While a palletizer swings a filled bag about, something has to press on its top so that it does not slide or bulge. A guided air cylinder does the pushing, with up to 480 N over a 50 mm stroke; its moving yoke is 110 × 44 mm and has four M8 threads on an 80 × 30 mm rectangle. The bags are 400 to 500 mm wide and much longer than that, woven or paper, and tear on sharp edges. Lengthwise 450 mm is free, and crosswise 357 mm between the gripper's sides, which can be set out to 557 mm for wider bags. It works in dust; 100 are made a year.

The force should spread over the bag's length without cutting into it. A flat sheet, 400 × 130 mm, does this. It is laser-cut from 5052 aluminium, which is light on the moving yoke and needs no tool.

The thickness follows from the overhang beyond the yoke, 145 mm at each end. With 480 N spread evenly, 174 N acts there at 72.5 mm, or 12.6 N·m. At 3.04 mm the sheet sees 63 MPa. At 1.5 mm it would see about 260 MPa and stay bent.

The corners are rounded to 20 mm and all outer edges are broken by 0.3 mm, so that they do not tear a bag. Four 9 mm holes match the yoke's threads. They take low, round-headed screws from below, where the bag touches them.

CAD program (FreeCAD, mm):

```python
"""Press plate."""

import FreeCAD as App
import Part
from FreeCAD import Vector

SHEET_BREAK = 0.3  # chamfer on the cut edges of thin sheet
CLEAR = {3: 3.4, 4: 4.5, 5: 5.5, 6: 6.6, 8: 9, 10: 11, 12: 13.5, 16: 17.5, 20: 22}
PRESS_SCREWS = (80, 30)
PRESS_L = 400
PRESS_W = 130
PRESS_T = 3.04


def corners(length, width):
    """The four points of a rectangular hole pattern."""
    return [(sx * length / 2, sy * width / 2) for sx in (-1, 1) for sy in (-1, 1)]


def break_rims(shape, levels, size):
    """Feature: the broken outer edge of the cut face at each level."""
    rims = [
        edge
        for z in levels
        for face in shape.Faces
        if abs(face.normalAt(0, 0).z) > 0.9999 and abs(face.CenterOfMass.z - z) < 0.01
        for edge in face.OuterWire.Edges
    ]
    return shape.makeChamfer(size, rims)


def press_blank():
    blank = Part.makeBox(PRESS_L, PRESS_W, PRESS_T, Vector(-PRESS_L / 2, -PRESS_W / 2, 0))
    upright = [e for e in blank.Edges if abs(e.CenterOfMass.z - PRESS_T / 2) < 0.01]
    blank = blank.makeFillet(20, upright)
    holes = [
        Part.makeCylinder(CLEAR[8] / 2, PRESS_T + 2, Vector(x, y, -1))
        for x, y in corners(*PRESS_SCREWS)
    ]
    return blank.cut(holes).Solids[0]


shoe = break_rims(press_blank(), [0, PRESS_T], SHEET_BREAK)

result = shoe
Part.show(result)
```
